- Screws into a drum and holds a pump's suction tube upright, while drained oil runs back past the tube.
- Drum: G2 female bung (ISO 228), tightened with a spanner. Datum: the bung's face.
- Tube: 33.7 mm, up to 34.2 mm, through the middle. It slides and turns, and an M6 hand screw clamps it.
- Drain collar, on top: 54 mm shoulder and a spigot 45.9 mm across and 14 mm long. A groove in the spigot, 42.4 mm across and 3.5 mm wide, has its centre 7.5 mm below the shoulder. The collar must swivel but not lift off.
- Oil arrives around the tube, strained through 1.5 mm slots, and must fall into the drum. The same path vents the drum.
- Load: 68 Nm of bending from the tube.
- Oil and diesel, under a roof.
- Make 8,000 a year.

The drain and the tube share one hole, so the tube can't be guided by a plain bore. Four ribs guide it instead, bored to 34.5 mm, and the oil runs down the channels between them, about 3 mm deep. The ribs are 38 mm long, which turns 68 Nm into side forces of about 1.8 kN.

I die-cast it in A380 with a slide at each end. The ribs lie in line with the pull, so they come free. The thread and bores are then turned and the screw holes tapped.

Below the datum are 17 mm of G2 thread and relief, hollowed to keep the wall even. Above it sits a hexagon 65 mm across flats and 7.5 mm high, then a neck with a boss for the M6 screw. The top is a cup, bored to 46 mm, that takes the collar's spigot with 0.1 mm of play. Two M3 screws through the cup's wall reach into the spigot's groove: the collar turns but stays down.

CAD program (CadQuery, mm):

```python
"""Adapter. z runs up from the thread's lower end; the bung's face, the datum, is at z = HEX_Z."""

import math
import cadquery as cq

DRAFT = 1.5
BUNG_D = 59.6
BUNG_RELIEF = 3.5
ADAPTER_H = 60
HEX_AF = 65
HEX_CORNER = 36.5
HEX_Z = 17
HEX_H = 7.5
NECK_D, CUP_Z, CUP_D, WING_Z, KEEPER_Z = 47, 38, 55, 36, 52.5
CUP_BORE, CUP_FLOOR, SLIDE_D = 46, 44, 34.5


def spun(points):
    """The solid of a half section (radius, height) about z; a third number rounds that corner."""
    section = cq.Sketch().polygon([p[:2] for p in points + points[:1]])
    for x, y, radius in (p for p in points if len(p) == 3):
        section = section.reset().vertices(cq.selectors.NearestToPointSelector((x, y, 0))).fillet(radius)
    return cq.Workplane("XZ").placeSketch(section.reset()).revolve(360, (0, 0, 0), (0, 1, 0))


def bore(d, start, end, plane="XY", z=0):
    """A round cutter along the normal of a plane at height z."""
    return cq.Workplane(plane, origin=(0, 0, z)).workplane(offset=start).circle(d / 2).extrude(end - start)


def adapter_room():
    """The drain runs down between four ribs that guide the tube; a fifth carries the wing screw."""
    room = spun([(0, 0), (25.7, 0), (25.2, HEX_Z - 1, 2), (20.4, HEX_Z + 5, 2), (20, CUP_FLOOR), (0, CUP_FLOOR)])
    floor = cq.Workplane("XY", origin=(0, 0, CUP_FLOOR))
    ribs = floor.polarArray(22.2, 45, 360, 4).rect(12, 4.4).extrude(6 - CUP_FLOOR, taper=1)
    screw_rib = floor.center((17.7 + 24) / 2, 0).rect(24 - 17.7, 11).extrude(WING_Z - 6 - CUP_FLOOR, taper=DRAFT)
    return room.cut(ribs).cut(screw_rib)


CUP_ROOM = [(0, CUP_FLOOR), (CUP_BORE / 2 - 0.8, CUP_FLOOR), (CUP_BORE / 2 - 0.3, ADAPTER_H), (0, ADAPTER_H)]


def cast_adapter():
    r, neck, cup, top = BUNG_D / 2, NECK_D / 2, CUP_D / 2, HEX_Z + HEX_H
    # ribs and screw boss between hexagon and cup
    ribs = (
        cq.Workplane("XZ", origin=(0, 0, (top + CUP_Z) / 2))
        .rect(5, CUP_Z - top + 6)
        .extrude(cup, both=True, taper=DRAFT)
    )
    boss = cq.Workplane("YZ", origin=(0, 0, WING_Z)).circle(6).extrude(cup)
    envelope = cq.Workplane("XY").circle(cup - 0.2).extrude(ADAPTER_H).rotate((0, 0, 0), (0, 0, 1), 45)
    body = spun([(0, 0), (r + 0.3, 0), (r + 0.6, HEX_Z), (HEX_CORNER, HEX_Z), (HEX_CORNER, top - 0.4), (neck, top + 0.4, 1.5), (neck, CUP_Z - 0.4, 1.5),
                 (cup, CUP_Z), (cup, ADAPTER_H, 0.5), (0, ADAPTER_H)])
    hexagon = cq.Workplane("XY").polygon(6, HEX_AF / math.cos(math.pi / 6)).extrude(ADAPTER_H)
    return (
        ribs.union(boss)
        .intersect(envelope)
        .union(body)
        .intersect(hexagon)
        .cut(adapter_room())
        .cut(spun(CUP_ROOM))
    )


r, root = BUNG_D / 2, BUNG_D / 2 - 1.6
adapter = (
    cast_adapter()
    .cut(spun([(root, 0), (r, 1.6), (r, HEX_Z - BUNG_RELIEF), (root, HEX_Z - BUNG_RELIEF), (root, HEX_Z), (HEX_AF, HEX_Z), (HEX_AF, 0)]))
    .cut(bore(SLIDE_D, 0, ADAPTER_H))
    .cut(bore(CUP_BORE, CUP_FLOOR + 1, ADAPTER_H))
    .cut(bore(6, 0, CUP_D, "YZ", WING_Z))
)
for side in ("XZ", "YZ"):
    adapter = adapter.cut(bore(3, 0, CUP_D, side, KEEPER_Z))

result = adapter
```
